The tail of a quadcopter needs a holder for an antenna tube and a plug. It is the first thing to touch in a tail-first landing, so it must give way and spring back.

1. It mounts on two knurled round posts, 5 mm across and 25 mm long, 19.6 mm apart between centres. They stand on the main plate, which is 3 mm thick and ends about 4 mm behind their centres. It goes on from above, before an upper plate closes the posts.
2. It must not turn or rattle on them, and adds no fasteners.
3. The ground is 15 mm below the foot of the posts; the holder stays above it.
4. It holds a 2.5 mm antenna tube low on the left and lets a 16 x 8 mm plug through to the rear.
5. 2,000 a year. The shop cannot print flexible plastics.

A part that must fold and recover wants an elastomer, and at 2,000 a year a small mould is reasonable. I choose injection-moulded TPU.

Two sleeves slide over the posts. Their 4.8 mm bore stretches over 5 mm and grips, and at 25.08 mm long they are squeezed when the upper plate closes. A notch parts each sleeve into an upper and a lower ring. The mould opens along the sleeves, with one slide for the notch. The outer sides and sleeves have 0.5 degrees of draft.

Behind the sleeves, a frame with 3.2 mm side walls slopes down at 35 degrees. Its large pocket is 22 mm wide and about 15 mm high, enough for the plug, and a smaller one sits above it. The antenna tube goes through a 2.3 mm hole in a rounded ear, 2 mm thick so that it folds. That hole is 0.2 mm narrower than the tube, so the ear stretches over the tube and grips it. In a 3 mm hole the tube would have 0.5 mm of play and slide, as nothing else holds it. The ear clears the ground by only 0.85 mm, so it will touch on rough ground.

The model, in build123d:

```python
"""Tail bracket. Soft antenna and plug holder that sleeves over the tail standoffs; it grips by stretching and folds away in a landing.

The origin is the top edge of the sloping face, midway between the sleeves; x points to the rear, y to the right and z up.
The foot of the sleeves is at z = -25.08 and the post centres are at x = -3.5. In the outlines of the frame and its pockets, x runs down the sloping face.
"""

import math
from build123d import *

LEAD_IN, LEAD_ANGLE = 0.3, 90  # at the foot of the sleeve bores
BRACE_SCREW_L = 14
ARM_T = 6
MAIN_T = 3
BRACE_T = 2
STANDOFF_D = 5
STANDOFF_L = 25
Z_ARM = BRACE_SCREW_L - BRACE_T - ARM_T
Z_MAIN = Z_ARM + ARM_T
Z_DECK = Z_MAIN + MAIN_T
TAIL_POST = (92.5, 9.8)
BRACKET_X, BRACKET_SLOPE, POCKET_RISE = 96, 35, 30
BRACKET_HALF, BRACKET_WALL, BRACKET_DEPTH = 14.2, 3.2, 13.5
BRACKET_LEFT_L, BRACKET_RIGHT_L, BRACKET_NOTCH_X, BRACKET_FRONT, CHEEK_L = 52, 47, 48.3, -8, 15
BRACKET_IN = BRACKET_HALF - BRACKET_WALL
BRACKET_RIM = [(BRACKET_FRONT, -BRACKET_HALF, 0), (BRACKET_LEFT_L, -BRACKET_HALF, 2), (BRACKET_LEFT_L, 0.3, 2), (BRACKET_RIGHT_L, 0.3, 0.8), (BRACKET_RIGHT_L, BRACKET_HALF, 2), (BRACKET_FRONT, BRACKET_HALF, 0),
               (BRACKET_FRONT, BRACKET_IN, 0), (11.3, BRACKET_IN, 0), (11.3, -3.3, 0), (7.7, -BRACKET_IN, 0), (BRACKET_FRONT, -BRACKET_IN, 0)]
RIB_HALF = 1.3
LARGE_POCKET = [(10.5, -BRACKET_IN, 0), (15.3, -RIB_HALF, 0), (28, -RIB_HALF, 2.5), (28, BRACKET_IN, 0), (44.5, BRACKET_IN, 0), (44.5, -1, 0), (46, -2.6, 0), (BRACKET_NOTCH_X, -2.6, 0), (BRACKET_NOTCH_X, -9.6, 0), (46.5, -9.6, 0), (45, -BRACKET_IN, 0)]
SMALL_POCKET = [(13.7, RIB_HALF, 0), (25.5, RIB_HALF, 0), (25.5, BRACKET_IN, 0), (13.7, BRACKET_IN, 0)]
BRACKET_DRAFT = 0.5  # moulded in TPU 95A where a small lot would be printed; the outside leans in from the floor up, the pockets grip and stay square
SMALL_FLOOR_X = 11.8  # the small pocket's floor ends behind its roof, so the mould opens upward
SLEEVE_D, SLEEVE_BORE = 9, STANDOFF_D - 0.2  # the sleeves stretch over the knurl and grip it
SLEEVE_L = STANDOFF_L + 0.08  # the top plate squeezes them onto the main plate
Z_BRACKET = Z_DECK + (STANDOFF_L + SLEEVE_L) / 2
NOTCH_APEX, NOTCH_RISE = (1.3, -11), 45
EAR_Y, EAR_T, EAR_W, EAR_ROOT, EAR_L, EAR_R, EAR_HOLE_AT, EAR_HOLE_D = -7.5, 2, 12, 10, 19.5, 5, 15.5, 2.3  # the ear stretches over the 2.5 mm antenna tube and grips it


def flip_y(corners):
    return [(x, -y, r) for x, y, r in reversed(corners)]


def whole(half):
    """A half outline and its mirror image about the x axis."""
    return [c for c in half if c[1] or c[2]] + flip_y([c for c in half if c[1]])


def pair(x, y):
    return [(x, -y), (x, y)]


def profile(corners):
    """The face inside an outline."""
    turn = sum(a[0] * b[1] - a[1] * b[0] for a, b in zip(corners, corners[1:] + corners[:1]))
    corners = corners if turn > 0 else corners[::-1]
    with BuildSketch() as face:
        with BuildLine():
            FilletPolyline([c[:2] for c in corners], radius=[c[2] for c in corners], close=True)
        make_face()
    return face.sketch


BRACKET_FACE = Plane.XY.rotated((0, BRACKET_SLOPE, 0))
POCKET_WAY = Vector(1, 0, 0).rotate(Axis.Y, -POCKET_RISE)
END_WALL = Plane(BRACKET_FACE.from_local_coords((BRACKET_NOTCH_X, EAR_Y)), x_dir=-POCKET_WAY, z_dir=Vector(0, 1, 0).cross(POCKET_WAY))
SLEEVE_X = TAIL_POST[0] - BRACKET_X
SLEEVES, SLEEVE_FOOT = pair(SLEEVE_X, TAIL_POST[1]), Plane.XY.offset(-SLEEVE_L)


def notch_outline(reach):
    """The notch of the sleeves seen from the side, as far as it reaches ahead of its apex."""
    x, z = NOTCH_APEX
    return [(x - reach, z - reach * math.tan(math.radians(NOTCH_RISE))), NOTCH_APEX, (x - reach, z + reach * math.tan(math.radians(BRACKET_SLOPE)))]


with BuildPart() as bracket:
    # The frame and its pockets, cut off at the standoffs
    with BuildSketch(BRACKET_FACE):
        add(profile(BRACKET_RIM))
        add([profile(LARGE_POCKET), profile(SMALL_POCKET)], mode=Mode.SUBTRACT)
    extrude(amount=BRACKET_DEPTH / POCKET_WAY.dot(BRACKET_FACE.z_dir), dir=-POCKET_WAY)
    split(bisect_by=Plane.YZ.offset(SLEEVE_X))
    split(bisect_by=Plane.XY, keep=Keep.BOTTOM)
    with Locations((SMALL_FLOOR_X, RIB_HALF, -SLEEVE_L)):
        Box(SMALL_FLOOR_X, BRACKET_IN - RIB_HALF, BRACKET_DEPTH / 2, align=(Align.MAX, Align.MIN, Align.MIN), mode=Mode.SUBTRACT)
    # Cheeks down to the main plate, and the draft of both sides
    with BuildSketch(Plane.XZ.offset(BRACKET_IN), Plane.XZ.offset(-BRACKET_HALF)):
        Polygon((SLEEVE_X, 0), (SLEEVE_X, -SLEEVE_L), (CHEEK_L, -SLEEVE_L), (0, 0), align=None)
    extrude(amount=BRACKET_WALL)
    for side in (-1, 1):
        split(bisect_by=Plane((0, side * BRACKET_HALF, -Z_BRACKET), z_dir=Vector(0, side, 0).rotate(Axis.X, side * BRACKET_DRAFT)), keep=Keep.BOTTOM)
    # The sleeves, each parted by a notch into an upper and a lower ring
    with BuildSketch(SLEEVE_FOOT), Locations(SLEEVES):
        Circle(SLEEVE_D / 2)
    extrude(amount=SLEEVE_L, taper=BRACKET_DRAFT)
    split(bisect_by=BRACKET_FACE, keep=Keep.BOTTOM)
    with BuildSketch(Plane.XZ):
        Polygon(notch_outline(BRACKET_DEPTH), align=None)
    extrude(amount=BRACKET_HALF + 1, both=True, mode=Mode.SUBTRACT)
    with Locations([Location((x, y, -SLEEVE_L), (180, 0, 0)) for x, y in SLEEVES]):
        CounterSinkHole(SLEEVE_BORE / 2, SLEEVE_BORE / 2 + LEAD_IN, SLEEVE_L, counter_sink_angle=LEAD_ANGLE)
    # The antenna ear on the left end wall, with an upright hole
    with BuildSketch(END_WALL):
        add(profile(whole([(EAR_ROOT, EAR_W / 2, 0), (EAR_L, EAR_W / 2, EAR_R)])))
    extrude(amount=EAR_T)
    with Locations(END_WALL.from_local_coords((EAR_HOLE_AT, 0, EAR_T / 2))):
        Cylinder(EAR_HOLE_D / 2, 4 * EAR_T, mode=Mode.SUBTRACT)

result = bracket.part
```
